In each wing of an unmanned aeroplane the main spar tube stops short of the tip, 1135 mm from the centreline. A rib 1130 mm out must hold the skins in shape there and help them hand the outer panel's load, 81 N of lift with a moment of 15 N m, to the tube. The chord at the rib is 282 mm, the section 12 per cent deep, the skins 0.9 mm thick. Aft from the leading edge and up from the flat underside, the 24 mm tube is centred at 95 mm and 16 mm. An 8 mm dowel fills the nose, and a rear spar starts 79 mm ahead of the trailing edge. Three stringers, 3 x 8 mm, run under the upper skin at 10, 40 and 50 per cent of the chord. A servo lead about 4 mm thick passes through. Mass this far out should be low. Make 40 a year.

The load is small and mass matters, so this is a 3 mm plywood plate, cut by laser and glued to tube and skins.

The 24.2 mm spar hole takes up most of the depth: about 3 mm of wood remains below it and 4 mm above. The rib cannot carry much there by itself, but the skins are glued along both edges and the tube fills the hole.

Behind the spar, two round holes lighten the web, 18 mm at 45 per cent of the chord and 14 mm at 55. Each leaves about 6 mm of wood above and below before the stringer slots are cut. The servo's lead uses the rear one.

Three slots, 3.4 mm wide and 8 mm deep, keep the stringers flush under the upper skin. The nose is cut off behind the dowel and the tail ends at the rear spar. Turned over, the same plate fits the other wing.

CAD program (CadQuery, mm):

```python
"""Inner servo rib. The plate lies astride x = 0; y runs aft from the aeroplane's nose, with the wing's leading edge at y = 815 here; z runs up from the flat underside."""

import math
import cadquery as cq


def sin(a):
    return math.sin(math.radians(a))


def cos(a):
    return math.cos(math.radians(a))


def angle(rise, run):
    return math.degrees(math.atan2(rise, run))


SKIN = 0.9
PLY = 3
BOND = 0.1  # glue line
HALF_SPAN = 1500
ROOT_LE, ROOT_TE, TIP_LE, TIP_TE = 852, 1192, 803, 1066
NOSE_HEIGHT = 3.5  # the section, in per cent of the chord, after Clark Y
UPPER = [(0, NOSE_HEIGHT), (1.25, 5.4), (5, 7.7), (10, 9.3), (20, 10.9), (30, 11.2), (40, 10.9), (50, 10), (60, 8.6), (70, 6.7)]
LOWER = [(0, NOSE_HEIGHT), (1.25, 1.9), (5, 0.9), (10, 0.35), (20, 0)]
WING_FLOOR = SKIN + BOND
SWEEP = angle(ROOT_TE - TIP_TE, HALF_SPAN)
WEDGE = angle(UPPER[-1][1], (100 - UPPER[-1][0]) * cos(SWEEP)) / 2
SERVO_RIB_X = (1130, 1280)
SPAR_Y = 910
SPAR_Z = 16
SPAR_D = 24
STRINGER_H = 8
NOTCH_W = 3.4
NOSE_DOWEL = 8
LONG_STRINGERS = (10, 40, 50)  # per cent of the chord, under the upper skin
REAR_SPAR_W = 12
AILERON_CHORD = 66
HINGE_GAP = 1


def trailing(x):
    return ROOT_TE + (TIP_TE - ROOT_TE) * abs(x) / HALF_SPAN


def inner_chord(x):
    return trailing(x) - (ROOT_LE + (TIP_LE - ROOT_LE) * abs(x) / HALF_SPAN) - SKIN


def foil_points(x, table, out=0):
    """(y, z) along the inside of a skin, from the nose to where it runs straight; out moves them outward."""
    unit, up = inner_chord(x) / 100, 1 if table is UPPER else -1
    points = [cq.Vector(trailing(x) - (100 - t) * unit, WING_FLOOR + h * unit) for t, h in table]
    ways = foil_ways(x, table)
    curve = cq.Edge.makeSpline(points, **ways)
    tangents = [curve.tangentAt(p, mode="parameter") for p in ways["parameters"][1:]]
    normals = [cq.Vector(-1, NOSE_HEIGHT / 100), *(cq.Vector(-w.y, w.x) * up for w in tangents)]
    return [(p + n * out).toTuple()[:2] for p, n in zip(points, normals)]


def foil_ways(x, table):
    """How the spline runs through a section's points: square to the chord at the nose and tangent to the straight behind."""
    chord, (t, h), up = inner_chord(x), table[-1], 1 if table is UPPER else -1
    tangents = [cq.Vector(NOSE_HEIGHT / 100, 1) * (0.16 * up * chord), cq.Vector(1, -h / (100 - t)) * (2 * chord * math.sqrt(t / 100))]
    return {"tangents": tangents, "parameters": [math.sqrt(t / 100) for t, _ in table], "scale": False}


def wedge_end(x, distance):
    """The lower and upper (y, z) at which a cut square to the trailing wedge meets the skins."""
    slant = distance / cos(WEDGE)
    return [(trailing(x) - slant / cos(SWEEP), WING_FLOOR), (trailing(x) - slant * cos(2 * WEDGE) / cos(SWEEP), WING_FLOOR + slant * sin(2 * WEDGE))]


def rib_hole(x, t, h):
    """The (y, z) and diameter of a lightening hole at t per cent of the chord, where the section is h per cent deep."""
    depth = inner_chord(x) * h / 100
    return (trailing(x) - inner_chord(x) * (1 - t / 100), WING_FLOOR + depth / 2), round(depth - 12)


def under_skin(x, t, depth):
    """The (y, z) that lies depth inside the upper skin at t per cent of the chord."""
    return cq.Vector(foil_points(x, UPPER, -depth)[[row[0] for row in UPPER].index(t)])


def nose_centre(x):
    return cq.Vector(foil_points(x, UPPER, -NOSE_DOWEL / 2 - BOND)[0])


x = SERVO_RIB_X[0]
thickness = PLY

upper, lower = (foil_points(x, table, -BOND / 2) for table in (UPPER, LOWER))
end = wedge_end(x, AILERON_CHORD + HINGE_GAP + REAR_SPAR_W + 0.2)
plate = (
    cq.Workplane("YZ")
    .spline(upper, **foil_ways(x, UPPER))
    .lineTo(*end[1])
    .lineTo(*end[0])
    .lineTo(*lower[-1])
    .spline(lower, **foil_ways(x, LOWER))
    .wire()
    .extrude(thickness / 2, both=True)
)

# spar tube and lightening holes
for centre, d in [((SPAR_Y, SPAR_Z), SPAR_D + 2 * BOND), rib_hole(x, 45, 10.5), rib_hole(x, 55, 9.3)]:
    plate = plate.cut(cq.Workplane("YZ", origin=(-thickness, 0, 0)).moveTo(*centre).circle(d / 2).extrude(2 * thickness))

# the rib starts behind the nose dowel
front = nose_centre(x).x + NOSE_DOWEL / 2 + BOND
plate = plate.cut(
    cq.Workplane("YZ", origin=(-thickness, 0, 0))
    .moveTo(TIP_LE - 10, -10)
    .rect(front - (TIP_LE - 10), 60, centered=False)
    .extrude(2 * thickness)
)

# stringer notches
for t in LONG_STRINGERS:
    mouth, foot = (under_skin(x, t, depth) for depth in (-1, STRINGER_H + BOND / 2))
    along = (foot - mouth).normalized()
    side = cq.Vector(-along.y, along.x) * (NOTCH_W / 2)
    corners = [p.toTuple()[:2] for p in (mouth - side, mouth + side, foot + side, foot - side)]
    plate = plate.cut(cq.Workplane("YZ", origin=(-thickness, 0, 0)).polyline(corners).close().extrude(2 * thickness))

result = plate
```
